Design the screw-capped sample container, 2,000,000 a year. Heights run down from its rim. The cap has an 18-400 thread: one start, right hand, pitch 3.175 mm, 18.1 mm at its root. Yours is 17.7 mm over the crest and 15.5 mm at the root, with its crest from 1.5 to 6.26 mm down. The cap's skirt reaches 8.6 mm down; the shoulder starts at 9.05 mm. A flat rubber face, 15.7 mm across, presses on the rim with 175 N at 900 N mm of torque.

It holds 12.5 ml of watery sample that may freeze, with no ice in the neck. A 10 mm tool must reach the floor. Blue light stays out, but the level shows. It drops into 22.5 mm rack holes, may be 68 mm tall and 12 g, and stands on a 10° slope under a 2 g cap. Expect ethanol, bleach and 121 °C steam.

Ice from 12.5 ml takes 13.6 ml, so the room below the neck is set at 15.0 ml. Amber borosilicate glass filters the light, shows the level and bears steam and bleach. It is formed from tube in the flame and annealed, so the body simply keeps the tube's 21 mm diameter and 0.8 mm wall. That leaves 0.75 mm a side in the rack and makes the vial 61.6 mm tall.

The 12 mm bore passes the tool. It leaves a 1.75 mm wall at the rim, with 0.75 mm of flat between rounded edges for the rubber. A 0.9 mm plain lip keeps the thread rollers off that face. The thread zone is drawn plain at 17.9 mm, midway between neck and cap sizes; the helix is rolled to the standard.

The base is pushed up by 0.3 mm so that it cannot rock. A small heel radius, 1.5 mm, keeps the standing ring 18 mm across, wide enough for the slope.

CAD program (build123d, mm):

```python
"""Vial. Heights run up from the bench, z = 0; the rim, the brief's datum, is at z = 61.6."""

from math import cos, radians, tan
from build123d import *

HEIGHT = 65  # capped
BODY_D = 21
WALL = 0.8
HEEL_R = 1.5
SHOULDER_R = 3.5
SHOULDER_SLOPE = 25
DISH_D = 16  # concave base, which leaves a ring to stand on
DISH_H = 0.3
DISH_R = 40
THREAD_D = 17.9  # neck (17.7) and cap (18.1) plain at the size between the two
ROOT_D = 15.5
PITCH = 3.175
TURNS = 1.5
NECK_H = 9.05  # rim to shoulder
LIP_H = 0.9  # plain lip, which keeps the thread clear of the sealing face
FLANK_H = 0.6
BORE_D = 12
EDGE_R = 0.5  # fire-rounded edges
ROOF = 2.2
LINER_T = 1.5  # with its face
SQUEEZE = 0.3  # by the rim, at the closing torque
LINER_Z = HEIGHT - ROOF - LINER_T
RIM_Z = LINER_Z + SQUEEZE
SHOULDER_Z = RIM_Z - NECK_H
THREAD_TOP = RIM_Z - LIP_H - FLANK_H
THREAD_FOOT = THREAD_TOP - TURNS * PITCH


def on_shoulder(r, depth=0):
    """The point at radius r on the shoulder's cone, or a depth below its face."""
    slope = radians(SHOULDER_SLOPE)
    return r, SHOULDER_Z - (r - ROOT_D / 2) * tan(slope) - depth / cos(slope)


OUTSIDE = [
    (0, DISH_H, 0), (DISH_D / 4, DISH_H, DISH_R), (DISH_D / 2, 0, HEEL_R), (BODY_D / 2, 0, HEEL_R),  # base
    (*on_shoulder(BODY_D / 2), SHOULDER_R), (*on_shoulder(ROOT_D / 2), WALL),  # shoulder
    (ROOT_D / 2, THREAD_FOOT - FLANK_H, EDGE_R), (THREAD_D / 2, THREAD_FOOT, EDGE_R),  # thread
    (THREAD_D / 2, THREAD_TOP, EDGE_R), (ROOT_D / 2, RIM_Z - LIP_H, EDGE_R),
    (ROOT_D / 2, RIM_Z, EDGE_R), (BORE_D / 2, RIM_Z, EDGE_R),  # rim
]
INSIDE = [
    (0, DISH_H + WALL, 0), (DISH_D / 4, DISH_H + WALL, DISH_R), (DISH_D / 2, WALL, HEEL_R), (BODY_D / 2 - WALL, WALL, WALL),  # floor
    (*on_shoulder(BODY_D / 2 - WALL, WALL), SHOULDER_R - WALL), (*on_shoulder(BORE_D / 2, WALL), 2 * WALL),  # shoulder
]

corners = OUTSIDE + INSIDE[::-1]
with BuildPart() as vial:
    with BuildSketch(Plane.XZ):
        with BuildLine():
            wall = FilletPolyline([c[:2] for c in corners], radius=[c[2] for c in corners[1:-1]])
            Line(wall @ 1, wall @ 0)
        make_face()
    revolve(axis=Axis.Z)

result = vial.part
```
